We need the screw that closes a handle pivot on a folding tool and lets the owner adjust how stiffly it turns. It threads M4 into a hollow pivot barrel that is tapped 8.5 mm deep and whose mouth lies 0.25 mm below the screw's seat. The mouth is bored to clear the plain shank that a rolled thread leaves under the head, 1.5 pitches or 1.05 mm long. It bears on a bronze washer of 10 mm outside diameter beside a moving blade. A cover plate leaves a radius of 6.7 mm free round the axis. The barrel's other end is held with a T10 key, and the same key should fit here. It must not rust when put away wet, and it is secured with thread locker. Each tool has two pivots, and 50,000 tools are built a year.

There is no hard wear here, only clamping, so 304 stainless is enough. It is cold headed from wire with a rolled thread, which suits 100,000 a year, and then blackened.

The head is 12.4 mm across. It covers the 10 mm washer by 1.2 mm all round, so the washer is backed over its whole face, and still clears the cover plate by 0.5 mm. It is 2.2 mm high with a broad chamfer, so it doesn't catch in a pocket.

The shank is 7 mm long. With the barrel's mouth 0.25 mm below the seat, 6.75 mm of it enters, and its end stays clear of the bottom of the thread. The screw therefore always pulls on the stack. The T10 recess is 1.3 mm deep and leaves 0.9 mm of head beneath it.

The part in CadQuery (millimetres):

```python
"""Cap screw."""

from math import cos, hypot, radians, sin
import cadquery as cq

CAP = (12.4, 2.2, 1.6, 4, 7)
TIP_CHAMFER = 0.15
T10 = 2.8
RECESS_DEPTH = 1.3


def six_lobe(size, top, depth):
    """A six-lobed cutter going down from the height top."""
    corners = []
    for k in range(12):
        r, a = size * (0.33 if k % 2 else 0.62), radians(30 * k)
        corners.append((r * cos(a), r * sin(a)))
    middle = size * 0.4  # between the inner corners and the lobes

    return (
        cq.Workplane("XY", origin=(0, 0, top))
        .polyline(corners).close()
        .extrude(-depth)
        .edges("|Z").filter(lambda e: hypot(e.Center().x, e.Center().y) > middle)
        .fillet(size * 0.09)
        .edges("|Z").filter(lambda e: hypot(e.Center().x, e.Center().y) < middle)
        .fillet(size * 0.15)
    )


def screw_profile(head_d, head_h, edge, d, length):
    return [(0, head_h), (head_d / 2 - edge, head_h), (head_d / 2, head_h - edge), (head_d / 2, 0), (d / 2, 0),
            (d / 2, TIP_CHAMFER - length), (d / 2 - TIP_CHAMFER, -length), (0, -length)]


sizes = CAP
recess = T10

result = (
    cq.Workplane("XZ")
    .polyline(screw_profile(*sizes)).close()
    .revolve(360, (0, 0, 0), (0, 1, 0))
    .cut(six_lobe(recess, sizes[1], RECESS_DEPTH))
)
```
